- An operator lifts the clear hinged hood of a bench instrument by this piece, several times a day, sometimes with thin gloves.
- It mounts on the hood's upright front pane at two points 116 apart on a level line. Datum: the pane's front face.
- At each point a collar gives a flat seat 1.5 in front of the pane. An M4 screw comes through from behind and stands 8.7 proud of that seat. The collars are bored to suit the ends.
- Lifting takes about 20 N. Design for 50 N upward at the grip.
- Fingers need 40 clear behind the grip and 95 between the ends.
- It may stand out 60 from the pane at most.
- Indoor use, wiped with alcohol. 40 are needed a year.

A U bent from one 8 mm stainless rod does the job with two bends and no joints. It resists alcohol and takes a bright finish. A casting would need a pattern for 40 pieces.

The legs stand 116 apart, which leaves 108 between them. The grip's centreline lies 50.5 from the ends. With the 1.5 mm seat there is 48 behind the grip, and the whole stands 56 out from the pane, within 60. The bends have a centreline radius of 16, twice the rod's diameter, and leave 84 of straight grip.

At 50 N each leg takes 25 N x 50.5 = 1,260 N mm at its root. The section there is 8 with a 4 mm threaded hole, of modulus 47 mm³, so the stress is 27 MPa against a yield of about 200.

Each end is tapped M4, 11 deep. The screw fills 8.7 of that and can't bottom. The thread lies wholly in the straight leg.

The model, in CadQuery:

```python
"""Handle. A U of rod; its ends lie on z = 0."""

import cadquery as cq

SIDES = (-1, 1)
HANDLE_D = 8
HANDLE_X = 58
HANDLE_OUT = 52
HANDLE_R = 16
HANDLE_THREAD = 11
FERRULE_FLOOR = 1.5
PITCH = {2: 0.4, 2.5: 0.45, 3: 0.5, 4: 0.7, 5: 0.8}


def threads(points, d, depth):
    ends = cq.Workplane("XY").pushPoints(points)
    thread = ends.circle(d / 2).extrude(depth)
    drill = ends.circle((d - PITCH[d]) / 2).extrude(depth + 2 * PITCH[d])
    return thread.union(drill)


out = HANDLE_OUT - FERRULE_FLOOR
path = (
    cq.Workplane("XZ")
    .moveTo(-HANDLE_X, 0)
    .lineTo(-HANDLE_X, out - HANDLE_R)
    .tangentArcPoint((-HANDLE_X + HANDLE_R, out), relative=False)
    .lineTo(HANDLE_X - HANDLE_R, out)
    .tangentArcPoint((HANDLE_X, out - HANDLE_R), relative=False)
    .lineTo(HANDLE_X, 0)
    .wire()
)
handle = (
    cq.Workplane("XY", origin=(-HANDLE_X, 0, 0))
    .circle(HANDLE_D / 2)
    .sweep(path)
    .cut(threads([(s * HANDLE_X, 0) for s in SIDES], 4, HANDLE_THREAD))
)

result = handle
```
